Design the first gear of a toy robot's wheel drive, on the shaft of a small brushed motor. Lengths run from the motor's mounting face.
- Plain round shaft, 2.0 mm, ending at 9. The motor's boss, 6.1 across, ends at 1.6.
- Drives a 40-tooth acetal wheel, module 0.5, 20 degrees, profile shift −0.3, which lies from 2.0 to 4.5 at 12.75 centres.
- From 5.5 on, another wheel of 10.35 tip radius turns 14.8 from the shaft.
- 3.6 mN m at stall, up to 12,500 rpm, reversing constantly.
- It must not slip on the shaft, and the bench fits it by hand press.
- 60,000 a year.

At 12.75 centres a 40-tooth wheel leaves 11 teeth. A profile shift of +0.3 matches the wheel's −0.3 and removes most of the undercut that so few teeth bring.

Tooth load is only 3.6 / 2.75 = 1.3 N, so the grip on the shaft sets the length. The pinion is 4.5 long though the wheel is 2.5. Fitted from 1.9 to 6.4 it clears the boss by 0.3, and its tip radius of 3.4 passes the other wheel by 1.0.

The bore is 1.94, a press fit of 0.06 with a flared mouth to start it. Fresh, that grips with about 0.17 N m (44 MPa × 0.15 × π × 2 × 4.1 mm², at 1 mm radius), so most of it may creep away. It is injection moulded in acetal, which needs no key, flat or glue here.

The model, in CadQuery:

```python
"""Motor pinion, about Z from its flared end at z = 0, which faces the motor and lies 1.9 from its mounting face."""

import math
import cadquery as cq

MODULE, SHIFT, BACKLASH = 0.5, 0.3, 0.08
MOTOR_TEETH = 11
MOTOR_PINION_W = 4.5
MOTOR_SHAFT = 2


def turned(*points):
    """The round about Z whose outline runs through the (radius, z) points."""
    return cq.Workplane("XZ").polyline(points).close().revolve(360, (0, 0, 0), (0, 1, 0))


def involute(teeth, shift):
    """20 degree involute teeth, one of them on +X."""
    pitch_r, pressure = MODULE * teeth / 2, math.radians(20)
    base, tip, root = pitch_r * math.cos(pressure), pitch_r + MODULE * (1 + shift), pitch_r - MODULE * (1.25 - shift)
    inv = lambda a: math.tan(a) - a
    thick = MODULE * (math.pi / 2 + 2 * shift * math.tan(pressure)) - BACKLASH * (0.4 if shift > 0 else 0.6)
    half = lambda r: thick / (2 * pitch_r) + inv(pressure) - inv(math.acos(min(base / r, 1)))
    start = max(base, root)
    middle = 0.6 * start + 0.4 * tip

    def point(r, s, k):
        angle = 2 * math.pi * k / teeth + s * half(r)
        return r * math.cos(angle), r * math.sin(angle)

    outline = cq.Workplane("XY").moveTo(*point(root, -1, 0))
    for k in range(teeth):
        if start > root:
            outline = outline.lineTo(*point(start, -1, k))
        outline = (
            outline.threePointArc(point(middle, -1, k), point(tip, -1, k))
            .lineTo(*point(tip, 1, k))
            .threePointArc(point(middle, 1, k), point(start, 1, k))
        )
        if start > root:
            outline = outline.lineTo(*point(root, 1, k))
        outline = outline.lineTo(*point(root, -1, k + 1))
    return outline.close()


bore = turned(
    (0, 0),
    (MOTOR_SHAFT / 2 + 0.2, 0),
    (MOTOR_SHAFT / 2 - 0.03, 0.4),
    (MOTOR_SHAFT / 2 - 0.03, MOTOR_PINION_W),
    (0, MOTOR_PINION_W),
)
pinion = involute(MOTOR_TEETH, SHIFT).extrude(MOTOR_PINION_W).cut(bore)

result = pinion
```
